A drone's video antenna, a Ø3 rod 26 mm long and 0.6 g, has to stand upright beside one of the frame's arms. Take the datum on the arm's underside, on its centreline, where a cable tie 2.5 × 0.8 mm goes round it. The arm is 10 mm wide and 3 mm thick. The antenna's axis is 20.8 mm to the side and 5.8 mm further out, and its middle is 3 mm up. A propeller sweeps 37.2 mm round an axis 40.4 mm further out along the arm, and its wash should miss this part. Three Ø1.5 leads run in single file under the arm's centreline. No holes may be added to the arm. The craft lands at up to 10 g, and 500 are built a year.

With 500 a year and next to no load (0.6 g at 10 g is 0.06 N), a mould wouldn't pay. It is printed in PA12 powder, which needs no supports round the fork.

A fork slips over the arm's edge with 0.1 mm of play above and below. Its jaws are 1.6 mm thick and start 1.5 mm from the centreline, clear of the leads. The arm's own tie passes through a 2.8 × 1.3 mm slot behind the fork and draws it against the edge, so the arm needs no hole.

From there a curved beam, 3 mm wide and 6.4 mm high, follows a circle of 40.4 mm about the propeller's axis. Even its inner edge, at 38.9 mm, stays outside the blades. It ends in a Ø5 socket bored Ø3.2, which holds the antenna near its middle with room for glue.

The part in CadQuery (millimetres):

```python
"""Antenna mast."""

import math
import cadquery as cq

PLATE_T = 3
MOTOR_R = 85                                    # motor axes, from the craft's middle
ARM_W = 10
LEAD_IN = 0.3
ANTENNA_D = 3
MAST_SWEEP = 31
MAST_W = 3
MAST_SOCKET_D = 5
FORK_W, FORK_FROM, FORK_TO, FORK_WALL, FORK_PLAY = 4.6, 1.5, 9.5, 1.6, 0.1
TIE_R = 44.6
TIE_W = 2.5
TIE_T = 0.8


def polar(angle, r):
    """The point r out along a bearing."""
    return r * math.cos(math.radians(angle)), r * math.sin(math.radians(angle))


def along_ring(sweep, out=0.0):
    """A place on the beam's circle about the propeller's axis, from the tie's middle: x out along the arm, y to its left.
    It lies outside the circle by out."""
    x, y = polar(180 - sweep, MOTOR_R - TIE_R + out)
    return x + MOTOR_R - TIE_R, y


JAW = FORK_PLAY + FORK_WALL
FORK_BACK = ARM_W / 2 + FORK_WALL


def make_antenna_mast():
    """Forks over the edge of an arm that runs along x; the arm's tie passes through it. z = 0 is the arm's underside."""
    socket, bore = along_ring(MAST_SWEEP), ANTENNA_D / 2 + FORK_PLAY
    height = PLATE_T + 2 * JAW
    base = cq.Workplane("XY", origin=(0, 0, -JAW))

    beam = (
        base.moveTo(*along_ring(12, MAST_W / 2))
        .threePointArc(along_ring(20, MAST_W / 2), along_ring(MAST_SWEEP, MAST_W / 2))
        .tangentArcPoint(along_ring(MAST_SWEEP, -MAST_W / 2), relative=False)
        .threePointArc(along_ring(20, -MAST_W / 2), along_ring(12, -MAST_W / 2))
        .tangentArcPoint(along_ring(12, MAST_W / 2), relative=False)
        .close()
        .extrude(height)
    )
    fork = (
        base.center(0, FORK_FROM)
        .box(FORK_W, FORK_TO - FORK_FROM, height, centered=(True, False, False))
        .edges("|Z").fillet(0.5)
    )
    tie = base.center(0, FORK_BACK).box(TIE_W + 0.3, TIE_T + 0.5, height, centered=(True, False, False))

    mast = (
        fork.union(beam)
        .cut(tie)
        .union(base.moveTo(*socket).circle(MAST_SOCKET_D / 2).extrude(height))
        .cut(base.moveTo(*socket).circle(bore).extrude(height))
    )
    mast = (
        mast.faces(">Z").edges("%CIRCLE")
        .filter(lambda e: abs(e.radius() - bore) < 0.01)
        .chamfer(LEAD_IN)
    )

    arm = cq.Workplane("XY", origin=(0, 0, PLATE_T / 2)).box(2 * FORK_W, ARM_W, PLATE_T + 2 * FORK_PLAY)
    return (
        mast.cut(arm)
        .edges("|X and <Y")
        .filter(lambda e: -FORK_WALL < e.Center().z < PLATE_T + FORK_WALL)
        .chamfer(LEAD_IN)
    )


result = make_antenna_mast()
```
